Upper cover of an indoor parcel robot; 1,000 a year. Sizes from the floor and the robot's centre, x along travel.

- Rests on four posts at (±168, ±81): shoulders at z 147, 12 mm spigots up to z 150. Conveyor feet sit on the spigots and hold the cover down.
- Sweeps at most a 530 circle; width at most 430.
- Each end: two M18 sensors 78 apart and an M16 button between them, at z 96.
- A 12 mm socket stands at (-160, 118), flush with the roof.
- Each side shows a label of up to 160 x 52.
- Warm electronics lie under (-96, -122). Air must get out there; drips must fall into a tray hung 8 below the roof on screws at (-96, -94) and (-96, -142).
- Wheels, 80 diameter, at x 0, outer faces at y ±180, come off sideways and down.
- Its skirt passes outside the tub, the robot's lower cover, which is 441 x 375 at its top, z 72. At the +x end the tub's charging block reaches x 226 and z 63.5, and the skirt must end above it.
- A person may lean on it with 250 N.

I mould it in ABS, 3 mm thick, because roof, skirt, bosses and ribs then come as one piece. The 3 mm matches the posts' spigots, so the conveyor's feet stand on metal and just hold the roof.

The plan is 450 x 384 mm, trimmed to a 480 mm circle with R80 blends. The walls lean 0.6 degrees to leave the mould, and the roof's edge is rounded at R25. Roof ribs are 1.8 mm thick, 60 % of the wall, to limit sink marks, and 7 mm deep.

Two openings of 24 x 50 mm let warm air out. A 2 mm lip round each makes water drip into the tray instead of creeping along the roof, and two bosses take the tray's screws.

The skirt arches to 49 mm over the wheels, so they can be reached and dropped out. Label fields of 166 x 58 mm are sunk 1 mm, which protects the labels' edges. How the overhanging roof edge takes 250 N must be tested.

CAD program (build123d, mm):

```python
"""Shell."""

import functools
from math import radians, tan
from build123d import *

LENGTH, WIDTH, TURNING_D, CORNER_R = 450, 384, 480, 80
DRAFT = 0.6  # walls of shell and tub lean by this
SHELL_TOP, SHOULDER_R, SHELL_WALL = 150, 25, 3
SHELL_UNDER = SHELL_TOP - SHELL_WALL
SKIRT_ARCH, SKIRT_LOW, SKIRT_END = 49, 34.5, 67.5  # heights of the wavy edge
SKIRT_DIP_X, SKIRT_KNEE = (107, 115), (210, 62)
LABEL_L, LABEL_H, LABEL_R, LABEL_DEPTH, LABEL_BEVEL, LABEL_Z = 166, 58, 10, 1, 50, 86.5
LABEL_X = {1: 0, -1: -5}  # by side
OPENING_X, OPENING_Y, OPENING_W, OPENING_L, OPENING_R = (-134, -58), -122, 24, 50, 6
RIB_T, RIB_H, RIB_X, RIB_Y = 1.8, 7, (-100, 0, 100), (-60, 0, 60)
SENSOR_Z = 96
SENSOR_PITCH = 78
SENSOR_HOLE = 18.5
BUTTON_THREAD = 16
DRIP_LIP = 2  # under the edge of each opening
BAFFLE_AT = (sum(OPENING_X) / 2, -118)
BAFFLE_DROP = 8
BAFFLE_PITCH = 48
BAFFLE_Z = SHELL_UNDER - BAFFLE_DROP
TUB_Z = 19
RECESS_L, RECESS_Y, RECESS_R = 91, 135, 8
POST_X = 168
POST_Y = 81
POST_SPIGOT = 12
JACK_X = -160
JACK_Y = 118
JACK_D = 12
UP = (Align.CENTER, Align.CENTER, Align.MIN)
BOTH = (1, -1)


def lean(rise):
    return rise * tan(radians(DRAFT))


def grid(pitch_x, pitch_y):
    return [(sx * pitch_x / 2, sy * pitch_y / 2) for sx in BOTH for sy in BOTH]


def near(vertices, *points):
    return [vertices.sort_by_distance((x, y, 0))[0] for x, y in points]


def plan(inset, recess=None):
    """The body's outline: the turning circle cut by four flats. recess, which the shell doesn't use, cuts out room for the wheels."""
    with BuildSketch() as outline:
        Circle(TURNING_D / 2 - inset)
        Rectangle(LENGTH - 2 * inset, WIDTH - 2 * inset, mode=Mode.INTERSECT)
        fillet([v for v in outline.vertices() if min(abs(v.X), abs(v.Y)) > 1], CORNER_R - inset)
        if recess is not None:
            x, y = RECESS_L / 2 + recess, RECESS_Y - recess
            with Locations((0, y + 50), (0, -y - 50)):
                Rectangle(2 * x, 100, mode=Mode.SUBTRACT)
            fillet(near(outline.vertices(), *grid(2 * x, WIDTH - 2 * inset)), RECESS_R - recess)
            fillet(near(outline.vertices(), *grid(2 * x, 2 * y)), 1.5 + recess)
    return outline.sketch


def shell_end(end):
    """On the shell's end wall between the sensors, Z outward."""
    return Rot(0, 0, 90 - 90 * end) * Pos(LENGTH / 2 - lean(SENSOR_Z - SKIRT_END), 0, SENSOR_Z) * Rot(0, -DRAFT, 0) * Location(Plane.YZ)


def shell_side(side):
    """On the shell's side wall in the middle of the label field, Z outward."""
    return Pos(LABEL_X[side], 0, 0) * Rot(0, 0, 90 * side) * Pos(WIDTH / 2 - lean(LABEL_Z - SKIRT_END), 0, LABEL_Z) * Rot(0, -DRAFT, 0) * Location(Plane.YZ)


SENSORS = [(side * SENSOR_PITCH / 2, 0) for side in BOTH]
POSTS = grid(2 * POST_X, 2 * POST_Y)
OPENINGS = [(x, OPENING_Y) for x in OPENING_X]
BAFFLE_HOLES = [(0, side * BAFFLE_PITCH / 2) for side in BOTH]
BAFFLE_SCREWS = [(BAFFLE_AT[0] + x, BAFFLE_AT[1] + y) for x, y in BAFFLE_HOLES]


@functools.cache
def shell_skin(inset):
    """The shell as a solid (inset 0) or the room inside it, before the skirt is shaped."""
    with BuildPart() as skin:
        extrude(Pos(0, 0, TUB_Z) * plan(inset - lean(SKIRT_END - TUB_Z)), SHELL_TOP - inset - TUB_Z, dir=(0, 0, 1), taper=DRAFT)
        fillet(skin.edges().group_by(Axis.Z)[-1], SHOULDER_R - inset)
    return skin.part


@functools.cache
def below_skirt():
    """All that lies under the wavy edge."""
    (x0, x1), (knee_x, knee_z) = SKIRT_DIP_X, SKIRT_KNEE
    with BuildPart() as below:
        with BuildSketch(Plane.XZ):
            with BuildLine():
                ThreePointArc((-x0, SKIRT_LOW), (0, SKIRT_ARCH), (x0, SKIRT_LOW))
                for end in BOTH:
                    Line((end * x0, SKIRT_LOW), (end * x1, SKIRT_LOW))
                    TangentArc((end * x1, SKIRT_LOW), (end * knee_x, knee_z), tangent=(end, 0))
                    Polyline((end * knee_x, knee_z), (end * (LENGTH - knee_x), 2 * SKIRT_END - knee_z), (end * LENGTH, 2 * SKIRT_END - knee_z), (end * LENGTH, -SHELL_TOP))
                Line((-LENGTH, -SHELL_TOP), (LENGTH, -SHELL_TOP))
            make_face()
        extrude(amount=WIDTH, both=True)
    return below.part


@functools.cache
def shell_ribs():
    """Ribs under the roof, the drip lips of its openings and the two bosses of the vent baffle."""
    with BuildPart() as ribs:
        root = Plane.XY.offset(SHELL_UNDER + 1)
        for spots, size in (([(0, y) for y in RIB_Y], (280, RIB_T)), ([(x, 0) for x in RIB_X], (RIB_T, 160))):
            with BuildSketch(root):
                with Locations(*spots):
                    Rectangle(*size)
            extrude(amount=RIB_H + 1, dir=(0, 0, -1), taper=1)
        with BuildSketch(root):
            with Locations(*OPENINGS):
                RectangleRounded(OPENING_W + 2 * RIB_T, OPENING_L + 2 * RIB_T, OPENING_R + RIB_T)
        extrude(amount=DRIP_LIP + 1, dir=(0, 0, -1), taper=1)
        with Locations(*[(x, y, BAFFLE_Z) for x, y in BAFFLE_SCREWS]):
            Cone(3.2, 3.35, BAFFLE_DROP + 1, align=UP)
    return ribs.part


def shell_boss_holes():
    with BuildPart() as holes:
        with Locations(*[(x, y, BAFFLE_Z) for x, y in BAFFLE_SCREWS]):
            Cone(1.2, 1.12, BAFFLE_DROP + 0.8, align=UP)
    return holes.part


def shell_roof_holes():
    with BuildPart() as holes:
        with BuildSketch(Plane.XY.offset(SHELL_TOP)):
            with Locations(*OPENINGS):
                RectangleRounded(OPENING_W, OPENING_L, OPENING_R)
        extrude(amount=SHELL_WALL + DRIP_LIP, dir=(0, 0, -1), taper=1)
        with BuildSketch(Plane.XY.offset(SHELL_UNDER)):
            with Locations(*POSTS):
                Circle(POST_SPIGOT / 2 + 0.4)
            with Locations((JACK_X, JACK_Y)):
                Circle(JACK_D / 2 + 1)
        extrude(amount=SHELL_WALL)
    return holes.part


def label_field(side):
    with BuildPart() as field:
        with BuildSketch(Plane(shell_side(side))):
            RectangleRounded(LABEL_L, LABEL_H, LABEL_R)
        extrude(amount=-LABEL_DEPTH, taper=LABEL_BEVEL)
    return field.part


def sensor_holes(end):
    with BuildPart() as holes:
        with BuildSketch(Plane(shell_end(end))):
            with Locations(*SENSORS):
                Circle(SENSOR_HOLE / 2)
            Circle(BUTTON_THREAD / 2 + 0.15)
        extrude(amount=-SHELL_WALL)
    return holes.part


with BuildPart() as shell:
    add(shell_skin(0))
    add(shell_skin(SHELL_WALL), mode=Mode.SUBTRACT)
    add(below_skirt(), mode=Mode.SUBTRACT)
    add(shell_ribs())
    add(shell_boss_holes(), mode=Mode.SUBTRACT)
    add(shell_roof_holes(), mode=Mode.SUBTRACT)
    for side in BOTH:
        add(label_field(side), mode=Mode.SUBTRACT)
        add(sensor_holes(side), mode=Mode.SUBTRACT)

result = shell.part
```
